All the thrust of an actuator's screw, 310 N either way, passes through this piece into the body. It houses two 6001 bearings (12 x 28 x 8 mm) with a 0.1 mm shim between their outer rings. Measured forward from the body's rear face, the body offers a 37 mm bore to 5 mm, M36 x 1.5 thread to 16.5 mm, and a 34.5 mm bore beyond; a damper's flange begins at 17.5 mm and needs backing. The bearings reach from 11.1 mm in front of that face to 5 mm behind it. A clamping ring with M30 x 1 thread, 6.4 mm long, enters from the front to press on the outer rings. Behind the face, a belt box with a 37 mm bore 8.3 mm deep has to be centred on the screw, and a 16.5 mm pulley hub must reach the inner rings. Make 4,000 a year, to be fitted from the rear.

I turn it from 6061-T6, with pilot, bearing seat and both threads in one chucking, because the belt box and the screw must share one axis.

It is 24 mm long. The front end backs the damper's flange, followed by 6.5 mm of M36 thread and a 36.96 mm pilot. The pilot's shoulder stops 5 mm inside the body, and 6.5 mm of it stands out behind to centre the belt box.

The 28 mm seat ends at a rear lip 1.5 mm thick with a 24.5 mm opening, which clears the inner rings and the pulley's hub. When the rod pushes, this lip takes the load: 310 N over π × 28 × 1.5 mm is 2.3 MPa in shear. A pull goes to the clamping ring's thread.

Two 2.5 mm holes in the rear face, 32.4 mm apart, take a pin spanner.

The part in build123d (millimetres):

```python
"""Bearing holder. z = 0 is its front end, against the damper's flange, and z runs toward the rear; the body's rear face is at z = 17.5."""

import math
from build123d import *

EDGE = 0.4  # lead-in on turned pieces
RELIEF_W = 2
DRILL_POINT = 140
BODY_L = 314.5
SEAT_D = 37
REAR_SEAT_L = 5
HOLDER_THREAD = 36
REAR_BORE_L = 19
DAMPER_FLANGE = (34.2, 1.5)
HOLDER_X = BODY_L - REAR_BORE_L + DAMPER_FLANGE[1]
MAIN_BEARING = (12, 28, 8, 17.1)
STOPPER_THREAD = 30
STOPPER_L = 6.4
RING_CLEAR_D = 24.5
SHIM = (20, 28, 0.1)  # DIN 988; between the outer rings, it takes the end play out of the pair
HOLDER_L, HOLDER_PILOT_D, HOLDER_NOSE, HOLDER_RELIEF, HOLDER_TAP = 24, 36.96, (34, 3.5), (33.7, 2.5), 5
HOLDER_SHOULDER = BODY_L - REAR_SEAT_L - HOLDER_X
HOLDER_SPANNER = (2.5, 32.4, 3)


def tan(degrees):
    return math.tan(math.radians(degrees))


def stepped(*steps, inside=False):
    """A contour from steps (diameter, z where it ends[, chamfer]), with a lead-in on each outer corner."""
    points, start, way = [], 0, 1 if inside else -1
    for i, (d, end, *given) in enumerate(steps):
        edge = given[0] if given else EDGE
        for k, z, along in ((i - 1, start, 1), (i + 1, end, -1)):
            drop = way * (steps[k][0] - d) / 2 if 0 <= k < len(steps) else math.inf
            c = 0 if drop <= 0 or not edge else edge if drop > edge + 0.25 else drop
            points += [(d + 2 * way * c, z), (d, z + along * c)][::along] if c else [(d, z)]
        start = end
    return [p for k, p in enumerate(points) if k == 0 or math.dist(p, points[k - 1]) > 1e-6]


HOLDER_OUT = stepped(HOLDER_NOSE, (HOLDER_THREAD, HOLDER_SHOULDER, 1), (HOLDER_PILOT_D, HOLDER_L, 0.1))
HOLDER_FLOOR = STOPPER_L + 2 * MAIN_BEARING[2] + SHIM[2]
HOLDER_IN = stepped((STOPPER_THREAD, HOLDER_TAP + RELIEF_W, 0), (MAIN_BEARING[1], HOLDER_FLOOR), (RING_CLEAR_D, HOLDER_L, 0), inside=True)


def half_section(outside, inside=None):
    """Half of a round piece in the XZ plane, between two contours."""
    inside = inside or [(0, outside[0][1]), (0, outside[-1][1])]
    return Face(Wire.make_polygon([(d / 2, 0, z) for d, z in outside + inside[::-1]]))


def band(d0, d1, z, width):
    """The section of a groove or a plain ring."""
    return half_section([(d1, z), (d1, z + width)], [(d0, z), (d0, z + width)])


def drilled(d, depth, thread=None, thread_depth=0):
    """A blind hole from z = 0 along +z with the drill's point, and its thread at the major diameter."""
    mouth = [(thread, 0), (thread, thread_depth), (d, thread_depth)] if thread else [(d, 0)]
    points = [(0, 0), *mouth, (d, depth), (0, depth + d / 2 / tan(DRILL_POINT / 2))]
    return Solid.revolve(Face(Wire.make_polygon([(w / 2, 0, z) for w, z in points])), 360, Axis.Z)


BACKWARD = (180, 0, 0)

d, pitch, depth = HOLDER_SPANNER
with BuildPart() as holder:
    revolve(half_section(HOLDER_OUT, HOLDER_IN))
    revolve(band(HOLDER_RELIEF[0], SEAT_D, HOLDER_SHOULDER - HOLDER_RELIEF[1], HOLDER_RELIEF[1]), mode=Mode.SUBTRACT)
    revolve(band(RING_CLEAR_D, STOPPER_THREAD + EDGE, HOLDER_TAP, RELIEF_W), mode=Mode.SUBTRACT)
    with Locations((0, 0, HOLDER_L)), GridLocations(pitch, 0, 2, 1):
        add(drilled(d, depth), BACKWARD, mode=Mode.SUBTRACT)

result = holder.part
```
